Design the moving seal of a cleanroom slide: a band that closes the 37 mm slot in its top while the carriage runs beneath and around it.

- It lies on lips at both sides of the slot. Magnets, 3 mm wide and 21.6 mm off centre, pull it down.
- Inside the carriage, guides lift it 8 mm. The crest is 60 mm long, and the band must be flat again 72 mm from the carriage's middle. This wave travels 410 mm, back and forth, at 800 mm/s.
- The passage through the carriage is 50 mm wide.
- Each end is clamped by two M4 screws, 27 mm apart. The two clamps stand 607.5 mm apart.
- The rear clamp must allow 1.5 mm of tensioning either way. Behind its screws there are 8.2 mm to the motor housing; beyond the front screws, 14 mm.

Cleanroom air, up to 40 °C. Yearly need: 2,400.

The magnets need a ferritic steel and the cleanroom a stainless one, so it is 430. The band is cut flat by laser and springs into its wave when fitted.

Thickness follows from the bend. Lifting 8 mm within 42 mm takes two arcs of 57 mm radius at 21°, with a short straight between them. At 0.1 mm the bending stress is 200,000 x 0.1 / (2 x 57) = 175 MPa. Twice the thickness would double it, and the band flexes on every pass.

A width of 48 mm covers each lip by 5.5 mm, reaches over the magnets, and leaves 1 mm at each side of the passage.

The front end has two round 4.5 mm holes. The rear has slots with 3 mm between their end centres, for the tensioning. The rear edge lies 6 mm behind the screws, so even pulled right back it stays 0.4 mm off the housing.

CAD program (FreeCAD, mm):

```python
"""Seal strip. Flat when free; drawn with the wave that the carriage lifts in it."""

import math
import FreeCAD as App
import Part
from FreeCAD import Vector

LENGTH = 730
CARRIAGE_X = 343
CLEAR = {2: 2.4, 3: 3.4, 4: 4.5}
STRIP_W, STRIP_T = 48, 0.1
STRIP_LIFT, STRIP_R, STRIP_ANGLE, CREST_X = 8, 57, 21, 30  # its wave inside the carriage
STRIP_SIN, STRIP_COS = math.sin(math.radians(STRIP_ANGLE)), math.cos(math.radians(STRIP_ANGLE))
STRIP_SLOPE = (STRIP_LIFT - 2 * STRIP_R * (1 - STRIP_COS)) / STRIP_SIN  # the straight between two arcs
WAVE_FOOT = CREST_X + 2 * STRIP_R * STRIP_SIN + STRIP_SLOPE * STRIP_COS
CLAMP_XS = (108.5, 716)
CLAMP_SCREW_Y = 13.5
STRIP_START, STRIP_SET = 102.5, 3  # under the motor cover, where slots set its tension; pulled right back, its end stays clear of the housing
STRIP_ENDS = (STRIP_START - CARRIAGE_X, LENGTH - 1.5 - CARRIAGE_X)


def point(x, z):
    return Vector(x, -STRIP_W / 2, z)


def line(a, b):
    return Part.LineSegment(a, b).toShape()


def crest_point(s, t, angle):
    a = math.radians(angle)
    return point(s * (CREST_X + (STRIP_R + t) * math.sin(a)), STRIP_LIFT - STRIP_R + (STRIP_R + t) * math.cos(a))


def foot_point(s, t, angle):
    a = math.radians(angle)
    return point(s * (WAVE_FOOT - (STRIP_R - t) * math.sin(a)), STRIP_R - (STRIP_R - t) * math.cos(a))


edges = []
for t in (0, STRIP_T):
    edges.append(line(crest_point(-1, t, 0), crest_point(1, t, 0)))
    for s, end in zip((-1, 1), STRIP_ENDS):
        upper = crest_point(s, t, STRIP_ANGLE)
        lower = foot_point(s, t, STRIP_ANGLE)
        foot = foot_point(s, t, 0)
        edges.append(Part.Arc(crest_point(s, t, 0), crest_point(s, t, STRIP_ANGLE / 2), upper).toShape())
        edges.append(line(upper, lower))
        edges.append(Part.Arc(lower, foot_point(s, t, STRIP_ANGLE / 2), foot).toShape())
        edges.append(line(foot, point(end, t)))
for end in STRIP_ENDS:
    edges.append(line(point(end, 0), point(end, STRIP_T)))
profile = Part.Wire(Part.sortEdges(edges)[0])
strip = Part.Face(profile).extrude(Vector(0, STRIP_W, 0))

cutters = []
r = CLEAR[4] / 2
for s in (-1, 1):
    x, y = CLAMP_XS[0] - CARRIAGE_X, s * CLAMP_SCREW_Y
    x0, x1 = x - STRIP_SET / 2, x + STRIP_SET / 2
    slot = Part.Wire([
        line(Vector(x0, y - r, -1), Vector(x1, y - r, -1)),
        Part.Arc(Vector(x1, y - r, -1), Vector(x1 + r, y, -1), Vector(x1, y + r, -1)).toShape(),
        line(Vector(x1, y + r, -1), Vector(x0, y + r, -1)),
        Part.Arc(Vector(x0, y + r, -1), Vector(x0 - r, y, -1), Vector(x0, y - r, -1)).toShape(),
    ])
    cutters.append(Part.Face(slot).extrude(Vector(0, 0, STRIP_T + 2)))
    cutters.append(Part.makeCylinder(r, STRIP_T + 2, Vector(CLAMP_XS[1] - CARRIAGE_X, y, -1)))
strip = strip.cut(cutters)

result = strip
Part.show(result)
```
